Carries the video antenna at the tail of a racing quadcopter.

- Antenna: flat, needing a pocket 10 x 3 mm and 16 mm deep. It must stand up behind the frame and be tied in.
- Its lead, with the plug on, needs a 3.5 mm passage down into the bay under the roof, with no bend tighter than 6 mm radius.
- Mates with the roof's tail: sheet 1.5 mm thick, with a V notch that starts 15.6 mm behind the frame's centre and is 11 mm wide at 20 mm. The leg on each side reaches 15.5 mm out from the centre line.
- Posts of 5 mm below the sheet and screw heads of 5.7 mm above it stand at 25 mm aft, 12.5 mm to each side. The holder goes on the sheet before the sheet is set down on the posts and screwed.
- No screws of its own. It must not rattle or back out.
- 300 a year, without moulds. The shop has no rubbery plastics.

With no screws allowed, the roof's own tail has to hold the part. I print it in PA12 with two flat wings, slotted to slide over the legs of the tail from behind.

The slots are 1.9 mm high, so they pass the 1.5 mm sheet freely, and the powder leaves by their open ends. A rib on each skin narrows the gap to 1.4 mm, and the 1.3 mm skins spring to pinch the sheet. Ramps on the ribs and 0.5 mm lead-ins at the mouths start the push. The wings are scalloped round the rear posts and screw heads, so once those are in, the holder can't slide back.

The sleeve is 13.6 x 7 mm and leans back 45 degrees. That leaves at least 1.8 mm of wall round the pocket. A window through it, 12 x 6.8 mm, helps the powder out of the pocket, but the antenna, 10 mm wide, covers all of it, so no tie passes through; one drawn round a plain sleeve would stay 2 mm off the antenna. So one of the sleeve's 13.6 mm faces has a groove across its full width at the middle of the window, 3 mm wide and 2.5 mm deep. It reaches 0.5 mm into the pocket, so that a 2.5 mm tie round the sleeve presses the antenna against the far wall. The neck lies in the V notch, and the 3.5 mm passage runs down through it round a 6 mm bend.

CAD program (build123d, mm):

```python
"""Antenna holder."""

import math
from build123d import *

PRINT_LEAD_IN = 0.5
GRIP = 0.1  # the prints' springy jaws are this much closer than what they hold
HEAD_ROOM_D = 6.2
POST_X, POST_Y = 25, 12.5
TOP_T = 1.5
POSTS = [(x, y) for x in (-POST_X, POST_X) for y in (-POST_Y, POST_Y)]
REAR_POSTS = POSTS[2:]
EAR_R = 3
TOP_EDGE = [(-25.2, 0, 25), (-POST_X - 3.4, 12.8, EAR_R), (-POST_X - 0.8, 16, EAR_R), (-19.5, 14, 10), (-13.5, 15.5, 14), (-4, 14.1, 40), (6.5, 15.5, 20),
            (12, 14.4, 20), (19.5, 14.4, 8), (POST_X + 2.5, 16, EAR_R), (POST_X + 3.4, 10.7, EAR_R), (20, 5.5, 15), (14.3, 0, 3)]  # inside the antenna holder
SKIN, SLOT_PLAY = 1.3, 0.2
PINCH_Y, PINCH_W, PINCH_FROM, PINCH_TO, PINCH_RAMP = 11.8, 1.2, 14.8, 21, 1  # a rib on each skin pinches the plate
WING_X, WING_Y, WING_INNER_Y, WING_EDGE_R = 10.5, 17, 15.8, 0.5
WING = [(20.2, 0, 20), (20, 5.4, 2), (WING_X, 15.4, 0.6), (WING_X, WING_Y, 0.6), (20.3, WING_Y, 0.8), (22.6, 10.8, 1), (25.8, 9.9, 1), (27.8, 3, 4)]
NECK_ROWS = [(-SKIN - SLOT_PLAY, 21.5, 28.2, 12), (2.5, 21, 32, 10.4), (5, 21.4, 34.4, 7.8), (7.5, 23, 36.5, 5.8)]  # height, from x, to x, width
SADDLE_ROWS = [(2.6, 20.5, 25.8, 18), (3.6, 20.7, 27, 13), (5.4, 20.8, 28.6, 8.6), (9, 20.9, 29, 5.8)]  # blends the wings into the sleeve
SLEEVE_LEAN, SLEEVE_X = 45, 21.5
SLEEVE_W, SLEEVE_T, SLEEVE_START, SLEEVE_END, SLEEVE_R = 13.6, 7, 4, 21.3, 1.8
SLEEVE_WINDOW_AT, SLEEVE_WINDOW_L, SLEEVE_WINDOW_W, SLEEVE_WINDOW_R = 12.5, 12, 6.8, 1
TIE_GROOVE_W, TIE_GROOVE_DEPTH = 3, 2.5  # for a 2.5 mm tie; reaches into the pocket, so that the tie presses on the antenna
ANTENNA_W, ANTENNA_T, ANTENNA_L, COAX_D = 10, 3, 16, 3.5  # for a flat 5.8 GHz antenna, and its lead with the U.FL plug on
COAX_BEND_AT, COAX_BEND_R = 3.5, 6


def outline(corners):
    """A polygon whose corners (x, y, radius) are rounded."""
    with BuildSketch(mode=Mode.PRIVATE) as shape:
        turn = sum(a[0] * b[1] - b[0] * a[1] for a, b in zip(corners, corners[1:] + corners[:1]))
        Polygon(*[(x, y) for x, y, _ in corners][::1 if turn > 0 else -1], align=None)
        for x, y, radius in corners:
            if radius:
                fillet(shape.vertices().sort_by_distance((x, y, 0))[0], radius)
    return shape.sketch


def both_sides(half):
    """Corners at +y, and their mirror images."""
    return half + [(x, -y, r) for x, y, r in reversed(half) if y]


lean = math.radians(SLEEVE_LEAN)
foot = Plane((SLEEVE_X, 0, TOP_T), x_dir=(0, 1, 0), z_dir=(math.sin(lean), 0, math.cos(lean)))
window, bend = foot.offset(SLEEVE_WINDOW_AT), foot.offset(COAX_BEND_AT).origin
ear, flank, notch = ((x + SLOT_PLAY, y, r) for x, y, r in TOP_EDGE[-3:])
legs = outline(both_sides([(0, WING_INNER_Y, 0), (ear[0], WING_INNER_Y, 0), (*ear[:2], 0), flank, notch]))
with BuildPart() as holder:
    # Sleeve on its neck
    with Locations(foot.offset((SLEEVE_START + SLEEVE_END) / 2)):
        Box(SLEEVE_T, SLEEVE_W, SLEEVE_END - SLEEVE_START)
    fillet(holder.edges(), SLEEVE_R)
    with BuildSketch(Plane(window.origin, x_dir=foot.z_dir, z_dir=foot.x_dir)) as opening:
        RectangleRounded(SLEEVE_WINDOW_L, SLEEVE_WINDOW_W, SLEEVE_WINDOW_R)
    extrude(amount=SLEEVE_T, both=True, mode=Mode.SUBTRACT)
    fillet(holder.edges(Select.LAST).filter_by(Plane.XZ), WING_EDGE_R)
    for rows in (NECK_ROWS, SADDLE_ROWS):
        for z, front, back, width in rows:
            with BuildSketch(Plane.XY.offset(z)):
                with Locations(((front + back) / 2, 0)):
                    RectangleRounded(back - front, width, SLEEVE_R)
        loft()
    # Wings, slotted for the two legs of the top plate; the neck lies in the notch between these
    with BuildPart() as wings:
        extrude(Plane.XY.offset(-SKIN - SLOT_PLAY) * outline(both_sides(WING)), amount=TOP_T + 2 * (SKIN + SLOT_PLAY))
        fillet(wings.edges().group_by(Axis.Z)[-1], WING_EDGE_R)
    extrude(Plane.XY.offset(-SLOT_PLAY) * legs, amount=TOP_T + 2 * SLOT_PLAY, mode=Mode.SUBTRACT)
    with BuildPart():
        with BuildSketch(Plane.XZ.offset(-PINCH_Y)):
            Polygon((PINCH_FROM, -2 * SLOT_PLAY), (PINCH_TO, -2 * SLOT_PLAY), (PINCH_TO, GRIP / 2), (PINCH_FROM + PINCH_RAMP, GRIP / 2), align=None)
        extrude(amount=PINCH_W / 2, both=True)
        mirror(about=Plane.XY.offset(TOP_T / 2))
        mirror(about=Plane.XZ)
    # Lead-in along the slots' mouths
    root, tip = (Vector(x, y, TOP_T / 2) for x, y, _ in WING[1:3])
    flare = (TOP_T / 2 + SLOT_PLAY + PRINT_LEAD_IN) * math.sqrt(2)
    with BuildPart(mode=Mode.SUBTRACT):
        with BuildSketch(Plane((root + tip) / 2, x_dir=(0, 0, 1), z_dir=tip - root)):
            Rectangle(flare, flare, rotation=45)
        extrude(amount=(tip - root).length / 2 + flare, both=True)
        extrude(legs, amount=2 * (TOP_T + SKIN), both=True, mode=Mode.INTERSECT)
        mirror(about=Plane.XZ)
    with Locations(*REAR_POSTS):
        Hole(HEAD_ROOM_D / 2)
    # Window, tie groove, antenna pocket and the curved way for its lead down into the bay
    extrude(opening.sketch, amount=SLEEVE_T, both=True, mode=Mode.SUBTRACT)
    with BuildSketch(Plane(window.origin + (0, SLEEVE_T / 2 - TIE_GROOVE_DEPTH, 0), x_dir=foot.z_dir, z_dir=foot.x_dir)):
        Rectangle(TIE_GROOVE_W, 2 * SLEEVE_W)
    extrude(amount=SLEEVE_T, mode=Mode.SUBTRACT)
    with BuildSketch(foot.offset(SLEEVE_END)):
        SlotOverall(ANTENNA_W, ANTENNA_T, rotation=90)
    extrude(amount=-ANTENNA_L, mode=Mode.SUBTRACT)
    with BuildLine():
        FilletPolyline(window.origin, bend, bend - (0, 0, ANTENNA_L), radius=COAX_BEND_R)
    with BuildSketch(window):
        Circle(COAX_D / 2)
    sweep(mode=Mode.SUBTRACT)

result = holder.part
```
